- Keeps a folding arm on its pivot, under the belly of a 45 g toy drone.
- The arm's journal, 3.4 mm across, passes down through a fixed ABS ear with a 3.6 mm bore and ends level with the ear's underside.
- The journal's end has a 1.1 mm pilot hole, 7 mm deep, and two opposite slots, 1.0 mm wide and 0.7 mm deep, from radius 1.0 mm outward.
- A spring in the arm pulls this part against the ear with 15 to 21.5 N at all times.
- Hard landing: 5 N upward, 37.6 mm from the axis. The arm's foot then bears on the ear 4.3 mm from the axis.
- Folding, up to 106° by hand, must not loosen it.
- It may hang 2.9 mm below the ear at most, everything included; below that the belly's skids end.
- Yearly need: 400,000.

The part rubs on the ear at every fold under up to 21.5 N, so I use acetal, which slides on ABS with little wear. It is a plain moulded disc, 6.6 mm across and 1.0 mm thick.

In a hard landing the arm levers between its foot and the disc's rim: 5 N x (37.6 + 4.3) mm over 4.3 + 3.3 mm is about 28 N on the rim, on top of the spring's share. A smaller disc would raise that.

Two dogs, 1.0 mm wide and 0.6 mm high, enter the journal's slots. They make the disc turn with the arm, so folding rubs disc on ear and never turns the screw. Their sides taper by 6°, so they enter easily and leave little play.

A 1.6 mm hole passes a 1.4 mm thread-forming screw. With a head 1.16 mm high the stack hangs 2.2 mm below the ear, clear of the ground side.

The model, in build123d:

```python
"""Retainer."""

import math
from functools import cache
from build123d import *

SCREW_HOLE_D = 1.6
JOURNAL_D = 3.4
DOG_W = 1.0
DOG_H = 0.6
RETAINER_R, RETAINER_T = 3.3, 1.0
UP = (0, 0, 1)


def rect(x0, x1, y0, y1):
    (x0, x1), (y0, y1) = sorted((x0, x1)), sorted((y0, y1))
    return [(x0, y0), (x1, y0), (x1, y1), (x0, y1)]


def inset(points, by):
    """A counter-clockwise outline, moved inward."""
    corners, moved = [Vector(*p) for p in points], []
    for before, here, after in zip(corners[-1:] + corners, corners, corners[1:] + corners):
        a, b = (Vector(UP).cross(way).normalized() for way in (here - before, after - here))
        moved.append(tuple(here + (a + b) * (by / (1 + a.dot(b))))[:2])
    return moved


def plan(points, z=0.0, radius=0.0):
    """A level face. radius: one for all corners, or one for each."""
    face = Face(Wire.make_polygon([(x, y, z) for x, y in points]))
    for corner, r in zip(points, radius if isinstance(radius, list) else [radius] * len(points)):
        if r:
            face = face.fillet_2d(r, [face.vertices().sort_by_distance((*corner, z))[0]])
    return face


def prism(points, z0, z1, draft=0.0, radius=0.0):
    """An outline drawn from z0 to z1; with draft it narrows toward z1."""
    if not draft:
        return Solid.extrude(plan(points, z0, radius), (0, 0, z1 - z0))
    far = inset(points, abs(z1 - z0) * math.tan(math.radians(draft)))
    return Solid.make_loft([plan(points, z0, radius).outer_wire(), plan(far, z1, radius).outer_wire()], ruled=True)


def paired(shape):
    return [shape, shape.mirror(Plane.YZ)]


@cache
def make_retainer():
    # Turns with its arm and bears under the ear
    with BuildPart() as retainer:
        Cylinder(RETAINER_R, RETAINER_T, align=(Align.CENTER, Align.CENTER, Align.MAX))
        chamfer(retainer.edges().sort_by(Axis.Z)[0], 0.3)
        Hole(SCREW_HOLE_D / 2)
        add(paired(prism(rect(1.02, JOURNAL_D / 2, -DOG_W / 2, DOG_W / 2), -0.1, DOG_H, 6)))  # tapered dogs centre in the journal's slots
    return retainer.part


result = make_retainer()
```
